We need 300,000 a year of a small window for the stair sensors of a robot vacuum cleaner, six to a robot. Each lets infrared light through the floor of an opaque sensor housing and keeps dust out. From the floor's inner face as datum, the floor is 1.4 mm thick and has an opening of 8.6 x 4.4 mm with 0.5 mm corners. The room inside measures 10.2 x 5.6 mm at the floor, centred on the opening, and the sensor's lens starts 1.3 mm above it. The window goes in from inside and must not drop out or stand proud of the outer face, which passes close over carpets and gets wiped.

A plain pane would need a jig to hold it level while it is fixed. A stepped one locates itself: an 8.5 x 4.3 mm pane drops into the opening with 0.05 mm all round, and a flange of 9.3 x 5.3 mm rests on the floor inside. The flange also gives the adhesive a ledge and stops the window from falling out.

The pane reaches 1.1 mm into the 1.4 mm floor, so its face lies 0.3 mm back from carpet and cloth. The flange is 0.9 mm thick and leaves 0.4 mm to the lens.

I use smoked PC of a grade that passes infrared; it stands wiping and small knocks. At 300,000 a year it is injection moulded in a tool with many cavities, parted at the flange. The flange is short enough to leave 0.4 mm at each end of the room, where the gate's stub can stand without trimming.

CAD program (FreeCAD, mm):

```python
"""Cliff window. It passes infrared. Its flange lies inside the housing, on z = 0."""

import FreeCAD as App
import Part
from FreeCAD import Vector

CLIFF_PANE = (8.6, 4.4)
CLIFF_FLOOR = 1.4


def oblong(size, z0, z1, r, more=0):
    """A centred block from z0 up to z1, with its upright edges rounded."""
    x, y = size[0] + 2 * more, size[1] + 2 * more
    box = Part.makeBox(x, y, z1 - z0, Vector(-x / 2, -y / 2, z0))
    upright = [e for e in box.Edges if abs(e.Vertexes[0].Z - e.Vertexes[-1].Z) > 1e-6]
    return box.makeFillet(r, upright)


flange = oblong((CLIFF_PANE[0] + 0.7, CLIFF_PANE[1] + 0.9), 0, 0.9, r=0.5)
pane = oblong(CLIFF_PANE, 0.3 - CLIFF_FLOOR, 0, r=0.5, more=-0.05)

result = flange.fuse(pane).removeSplitter()
Part.show(result)
```
